Fingers, leads and solder crumbs must stay out of a gear pair on the back of a wire feeder. Design its cover.

The gears run on an upright plate, 110 mm long and 80 mm high; over the first 29 mm it is only 60 mm high. From the plate's lower corner at that low end, the pinion is centred 25 along and 26 up, with a 15.5 mm outside radius. The gear is at 65.9 and 40.9, with a 30 mm radius. Hubs and shafts stand 13 mm out from the plate. The plate has M3 threads at 104 along and 6 up, and at 17 along and 54 up.

A shelf lies directly under the plate, and another wall stands 45 mm behind it. The cover carries no load, but comes off to reach the gears' set screws. Two per machine makes 400 a year.

At 400 a year an injection mould would be hard to pay back, so the cover is printed from PA12 powder. That also allows the deep screw wells without any tooling.

The cover follows the plate's outline and sits flush with it, except along the shelf, where its underside stands 0.5 mm higher. Flush there too, it would lie on the shelf with no gap. A print can come out 0.3 mm too large there, and the screw holes give only 0.2 mm, so the screws could miss their threads by 0.1 mm. With the gap, such a print still clears the shelf by 0.2 mm. The cover's lower wall still ends against the plate, so nothing reaches the gears through the gap. It is 17 mm deep with 1.6 mm walls, which leaves 15.4 mm inside and 2.4 mm over the hubs and shafts. Around the gears at least 7.5 mm stays free, so a slightly warped wall cannot rub.

Two round posts, 10 mm thick, stand at the plate's M3 threads, in corners that the gears don't reach. Each has a well 6.2 mm wide that goes down to 3 mm above the plate. Short M3 × 8 screws then hold the cover at its foot, with 5 mm in the plate, and do not squeeze the full height. Both come out from the back with one key.

The model, in build123d:

```python
"""Gear cover.
x runs along the plate and starts 10 mm before its low end, z runs up from its lower edge, and y out from its back."""

import math
from collections import defaultdict
from build123d import *

CLEAR = {2: 2.4, 3: 3.4, 4: 4.5, 5: 5.5, 6: 6.6, 8: 9}  # ISO 273, medium
RECESS = {3: 6.2, 4: 7.8, 5: 9.5, 6: 11}  # counterbores for ISO 4762 heads
PY = (0, 1, 0)
NY = (0, -1, 0)
CUT = Mode.SUBTRACT
FEEDER = [(10, 0), (120, 0), (120, 80), (39, 80), (39, 60, 5.5), (10, 60)]
GEAR_COVER_H, GEAR_COVER_WALL, GEAR_COVER_SCREWS = 17, 1.6, [(114, 6), (27, 54)]
SHELF_GAP = 0.5  # a print can come out 0.3 too large, and the screw holes give only 0.2
GEAR_COVER = [(x, max(z, SHELF_GAP), *r) for x, z, *r in FEEDER]  # the plate's outline, but clear of the shelf


def at_y(y, spots):
    return [(x, y, z) for x, z in spots]


def rods(points, way, d, length, mode=Mode.ADD):
    add([Solid.make_cylinder(d / 2, length, Plane(p, z_dir=way)) for p in points], mode=mode)


def holes(points, way, d, depth):
    rods(points, way, d, depth, CUT)


def outline(corners, radius=0):
    """A sketch through corners (u, v) or (u, v, radius)."""
    with BuildSketch() as sketch:
        ring = [c[:2] for c in corners]
        area = sum(a[0] * b[1] - a[1] * b[0] for a, b in zip(ring, ring[1:] + ring[:1]))
        Polygon(*(ring if area > 0 else ring[::-1]), align=None)
        rounds = defaultdict(list)
        for c in corners:
            rounds[c[2] if len(c) > 2 else radius].append(c[:2])
        for r, spots in rounds.items():
            if r:
                fillet([v for v in sketch.vertices() if any(math.dist((v.X, v.Y), s) < 1e-6 for s in spots)], r)
    return sketch.sketch


def along_y(sketch, ys, mode=Mode.ADD):
    """Extrudes a sketch in (x, z)."""
    extrude(Plane.XZ.offset(-ys[0]) * sketch, ys[1] - ys[0], dir=PY, mode=mode)


def counterbored(points, way, m, depth, sink):
    holes(points, way, CLEAR[m], depth)
    holes(points, way, RECESS[m], sink)


with BuildPart() as cover:
    along_y(outline(GEAR_COVER, 2), (0, GEAR_COVER_H))
    along_y(offset(outline(GEAR_COVER, 2), -GEAR_COVER_WALL, mode=Mode.PRIVATE), (0, GEAR_COVER_H - GEAR_COVER_WALL), CUT)
    rods(at_y(0, GEAR_COVER_SCREWS), PY, 10, GEAR_COVER_H)
    counterbored(at_y(GEAR_COVER_H, GEAR_COVER_SCREWS), NY, 3, GEAR_COVER_H, GEAR_COVER_H - 3)

result = cover.part
```
